The hose of a small air unit plugs in here, and five inner lines branch off. Air: -60 to +150 kPa. 20,000 a year.

Datum: outer face of the 2.2 mm housing wall, x outward along the hose.

- The housing parts through the axis, and from there its wall leans in by 1.5° both ways. Each half has half of a hexagonal notch, 11.4 mm across flats.
- Plug: spigot 6.8 mm across, 9.5 mm long, with two O-rings, 4.5 x 1.5 mm, in 4.7 mm grooves, 4 and 7 mm from its shoulder. At the shoulder begins a grip, 8 mm across, with two ears, 2 mm thick, 4 mm wide, 13.2 mm across. 12 mm further out is a cam, 9.2 mm round with four flats 8.1 mm apart.
- The plug goes in straight and locks by a quarter turn, with a stop and a click at both ends. No loose pieces.
- Soft 6 x 4 mm tubes: sideways at x -9 (-y), -18 (both sides) and -30 (+y), and one straight back from x -35. The one at -9 must stay open with the plug in.

The click needs springs, and loose pieces are ruled out, so the socket itself must flex: acetal, injection-moulded.

Two flanges, 21 mm across, trap the housing wall between them. They stand 2.6 to 2.8 mm apart, and the wall's lean takes up 0.27 mm at their rims, so just under 0.25 mm of play is left. A hexagon of 11.1 mm between them stops the socket from turning with the plug.

The seat has a bore of about 7 mm. An O-ring stands 7.7 mm across in its groove, so its cord is squeezed by 0.31 to 0.34 mm, over a fifth. The front flange is 1.6 mm thick, so the spigot ends at x -7.9, just short of the port at -9.

On the front, two hooks close over the ears with 0.3 mm of play, and a block beside each ends the quarter turn both ways. From each hook a finger reaches out to the cam and rests on a flat. A corner lifts it by 0.53 mm. Over about 7 mm of length, at 1.6 mm thick, that strains it by some 2.5%, which acetal bears.

Five barbs with 4.8 mm crests take the tubes.

The model, in CadQuery:

```python
"""Air socket."""

import math
import cadquery as cq

DRAFT = 1  # degrees
BARB_D, BARB_CREST, BARB_TIP, BARB_L, BARB_CONE, AIRWAY = 4.4, 4.8, 4.1, 7, 3, 2
UNIT_WALL = 2.2
SOCKET_D, SOCKET_L, SOCKET_FLANGE, FLANGE_T, SOCKET_BORE, SOCKET_DEEP, SOCKET_GALLERY = 11, 35, 21, 1.6, 7, 13, 5.6
VENT_PORT_X, VALVE_PORT_X, SENSOR_PORT_X = -9, -18, -30  # on the socket, from the shell's outer face
GRIP_D = 8
LOCK_T = 2
LOCK_W = 4
LOCK_R = 6.6
LOCK_PLAY = 0.3
CATCH_W = 6
CATCH_T = 2
BLOCK_TO = 7
CAM_X = 12
CAM_D = 9.2
CAM_FLATS = 8.1
CAM_PLAY = 0.02
FINGER_ROOT = 1.6
FINGER_TIP = 1


def turned(points):
    """A solid of revolution from (along, radius) points."""
    return cq.Workplane("XY").polyline(points).close().revolve(360, (0, 0, 0), (1, 0, 0))


def barb(root):
    """A barb for 6 x 4 tube along +x, from the axis to BARB_L beyond root."""
    tip = root + BARB_L
    return turned([(0, 0), (0, BARB_D / 2), (tip - BARB_CONE, BARB_D / 2), (tip - BARB_CONE, BARB_CREST / 2), (tip, BARB_TIP / 2), (tip, 0)])


def airway(root):
    """The bore of such a barb."""
    tip = root + BARB_L
    return turned([(0, 0), (0, AIRWAY / 2), (tip, AIRWAY / 2 + tip * math.tan(math.radians(0.6))), (tip, 0)])


def socket_neck(across, x0, x1):
    """The hexagon by which the shells keep the air socket from turning, in the socket's frame."""
    return cq.Workplane("YZ").workplane(offset=x0).polygon(6, across / math.cos(math.radians(30))).extrude(x1 - x0)


SOCKET_PORTS = [cq.Location((x, 0, 0), (0, 0, 1), angle) for x, angle in
                [(VALVE_PORT_X, 90), (VALVE_PORT_X, -90), (SENSOR_PORT_X, 90), (SOCKET_D / 2 - SOCKET_L, 180), (VENT_PORT_X, -90)]]


def socket_bore(beyond=0.1):
    """The plug's seat with its lead-in, and the gallery behind it."""
    lead, step = SOCKET_BORE / 2 + 0.5, FLANGE_T - SOCKET_DEEP
    return turned([(FLANGE_T + beyond, 0), (FLANGE_T + beyond, lead), (FLANGE_T, lead), (0, SOCKET_BORE / 2 + 0.06), (step, SOCKET_BORE / 2 - 0.05),
                   (step, SOCKET_GALLERY / 2 + 0.25), (2.5 - SOCKET_L, SOCKET_GALLERY / 2), (2.5 - SOCKET_L, 0)])


LIP_Y, CATCH_Y = GRIP_D / 2 + LOCK_PLAY, LOCK_R + LOCK_PLAY
LIP_UNDER, LIP_FRONT = LOCK_T + LOCK_PLAY, LOCK_T + LOCK_PLAY + CATCH_T


def block_plan():
    """A stop block from above. Its sloping face leads the plug's ear into the way in."""
    near = LOCK_W / 2 + LOCK_PLAY
    return cq.Workplane("XY").polyline([(-FLANGE_T / 2, near), (LOCK_T, near), (LIP_FRONT - 0.6, LIP_Y), (LIP_FRONT - 0.6, CATCH_Y + 0.5),
                                        (-FLANGE_T / 2, CATCH_Y + 0.5)]).close()


def catch():
    """A hook with its spring finger and its stop block, standing on the flange's face."""
    pad, arm = CAM_FLATS / 2 + CAM_PLAY, CAM_D / 2 + LOCK_PLAY
    block = (
        block_plan().extrude(BLOCK_TO, taper=DRAFT)
        .cut(cq.Workplane("XY").box(4 * LIP_FRONT, 4 * CATCH_Y, LOCK_W))
        .cut(cq.Workplane("YZ").circle(LIP_Y).extrude(2 * LIP_FRONT, both=True))
    )
    finger = (
        cq.Workplane("XY")
        .polyline([(-FLANGE_T / 2, CATCH_Y), (LIP_UNDER, CATCH_Y), (LIP_UNDER, LIP_Y), (LIP_FRONT - 0.6, LIP_Y), (LIP_FRONT, arm), (CAM_X - 2, arm), (CAM_X - 0.8, pad), (CAM_X + 0.4, pad),
                   (CAM_X + 2, arm), (CAM_X + 2, arm + FINGER_TIP), (CAM_X - 2, arm + FINGER_TIP), (LIP_FRONT + 0.6, arm + FINGER_ROOT), (LIP_FRONT, arm + FINGER_ROOT + 0.6),
                   (LIP_FRONT, CATCH_Y + CATCH_T), (-FLANGE_T / 2, CATCH_Y + CATCH_T)])
        .close()
        .extrude(CATCH_W / 2, taper=DRAFT)
    )
    return finger.union(finger.mirror("XY")).union(block)


def make_air_socket():
    r, flange, inside = SOCKET_D / 2, SOCKET_FLANGE / 2, -UNIT_WALL - 0.3
    socket = turned([(FLANGE_T, 0), (FLANGE_T - 0.15, flange), (0.2, flange), (0.1, r), (inside, r), (inside - 0.1, flange),
                     (inside - FLANGE_T + 0.1, flange), (inside - FLANGE_T, r), (-SOCKET_L, r), (-SOCKET_L - 0.1, 0)])
    socket = socket.union(socket_neck(SOCKET_D + 0.1, inside - 0.5, 0.5))
    for at in SOCKET_PORTS:
        socket = socket.union(cq.Workplane(obj=barb(r).val().moved(at)))
    for turn in (0, 180):
        socket = socket.union(catch().rotate((0, 0, 0), (1, 0, 0), turn).translate((FLANGE_T, 0, 0)))
    socket = socket.cut(socket_bore())
    for at in SOCKET_PORTS:
        socket = socket.cut(cq.Workplane(obj=airway(r).val().moved(at)))
    return socket


result = make_air_socket()
```
